A sprung wheel arm swings ±3 degrees on a fixed axle, and this part carries its bearings. The arm is a 10 mm plate with a 32 mm bore and four M6 threads on a 46 mm circle; its outboard face is the datum. The axle's journal, 19.95 mm in diameter, runs from a shoulder 8.7 mm inboard of that face to an end washer 56.7 mm outboard, and the arm should have 0.4 mm of end play between them. The bearings are two bought flanged bushes, 20 bore, 23 outside, 21.5 long, with flanges 30 x 1.5. The tyre touches the floor 40 mm outboard, 175 mm ahead and 65 mm below the axle, with up to 335 N upward and 200 N sideways. Dry indoor use, 240 a year.

The side force is what twists the arm: 200 N at √(175² + 65²) = 187 mm is 37 N m. I set the bushes at the two ends of a long sleeve, with their middles 42 mm apart, so each carries about 890 N from it. Even with all of the tyre's 335 N on top, that is about 3 MPa on its 20 x 20 mm. The tyre's line, at 40 mm, falls between the bushes' middles.

The length follows from the play: 65.4 between the stops, less 0.4 and two 1.5 mm flanges, gives 62 mm. Of this, 7 mm is a spigot of 31.97 mm that centres the sleeve in the arm and keeps the inner flange within the plate's thickness.

A 58 x 8 mm flange takes the four M6 screws. Outboard of it the body is 32 mm, which leaves a 4.5 mm wall round the bushes.

It is turned from free-cutting steel. The outside and the reamed bore come from one chucking, so both bushes share one line.

CAD program (CadQuery, mm):

```python
"""Pivot sleeve. The flange's face on the arm is z = 0; the spigot centres it."""

from math import cos, radians, sin
import cadquery as cq

CLEARANCE = {3: 3.4, 4: 4.5, 5: 5.5, 6: 6.6, 8: 9}  # holes for screws
SLEEVE_D, SLEEVE_L, SLEEVE_SPIGOT, SLEEVE_PLAY = 32, 55, 7, 0.03
SLEEVE_FLANGE, SLEEVE_FLANGE_T, SLEEVE_PCD = 58, 8, 46
BUSH_D = 23
BUSH_WALL = 1.5
PILOT_EDGE = 0.5


def circle_of(pcd, count, start=0):
    return [(pcd / 2 * cos(radians(start + 360 * k / count)), pcd / 2 * sin(radians(start + 360 * k / count))) for k in range(count)]


SLEEVE_HOLES = circle_of(SLEEVE_PCD, 4, 45)


def half_section(*corners):
    """The section of a round piece, from (diameter, z) corners."""
    return cq.Workplane("XZ").polyline([(d / 2, z) for d, z in corners]).close()


spigot, low, mouth = SLEEVE_D - SLEEVE_PLAY, -SLEEVE_SPIGOT, BUSH_D + 2 * BUSH_WALL
sleeve = (
    half_section((mouth, low), (spigot - 2 * PILOT_EDGE, low), (spigot, low + PILOT_EDGE), (spigot, 0), (SLEEVE_FLANGE, 0), (SLEEVE_FLANGE, SLEEVE_FLANGE_T),
                 (SLEEVE_D, SLEEVE_FLANGE_T), (SLEEVE_D, SLEEVE_L), (mouth, SLEEVE_L), (BUSH_D, SLEEVE_L - BUSH_WALL), (BUSH_D, low + BUSH_WALL))
    .revolve(360, (0, 0, 0), (0, 1, 0))
    .copyWorkplane(cq.Workplane("XY", origin=(0, 0, SLEEVE_FLANGE_T)))
    .pushPoints(SLEEVE_HOLES)
    .hole(CLEARANCE[6])
)

result = sleeve
```
